Hair and grit must be kept out of the bearing above a robot's side brush. Heights are from the top of the brush hub, which is 18 mm across, turns at 150 rpm and can float up by 0.2 mm on its spindle. They hold with the spindle midway in its end play, which is 0.2 mm up and as much down. A groove 2.2 mm deep runs round in this top, from 10.8 to 14.4 mm diameter. A spindle of 6.7 mm diameter goes up into a fixed bearing tube, 10.4 mm outside, whose end is 2.2 mm above the hub. The tube stands in an 11.1 mm hole of the chassis, whose underside is 2.1 mm above the hub and flat out to 22 mm diameter. Both the tube's mouth and the gap round the tube need covering. The motor has little torque to spare for friction. Each robot has two such places, which makes 200,000 a year.

A rubber lip would seal better but drag all the time. Felt catches hair and fine dust at a light touch and tolerates dirt, and a plain ring can be die cut from sheet for very little.

The ring is 13.5 mm outside, so it laps the 11.1 mm chassis hole by 1.2 mm all round and covers the tube's mouth as well. The 7 mm bore slips over the spindle by hand.

At 2 mm thick it is 0.3 mm short of the chassis while hub and spindle hang low. When both are pushed right up, the hub stands 0.4 mm higher than midway and the chassis bends the ring's rim down by 0.3 mm; the rim lies over the hub's groove there, so it gives way. Further in, the tube's end is then 1.8 mm above the hub and squeezes the ring by 0.2 mm. Soft felt takes about 20 kPa for that, or 0.9 N on the tube's 46 mm² end; at a friction of 0.3 and a radius of 4.4 mm this drags with 1.2 mN m, 6% of the brush drive's rated 20 mN m. So friction stays small in both positions, but the felt must be a soft grade.

The model, in CadQuery:

```python
"""Felt washer."""

import cadquery as cq

SPINDLE_D = 7.0
FELT_D, FELT_T = 13.5, 2.0

result = cq.Workplane("XY").circle(FELT_D / 2).circle(SPINDLE_D / 2).extrude(FELT_T)
```
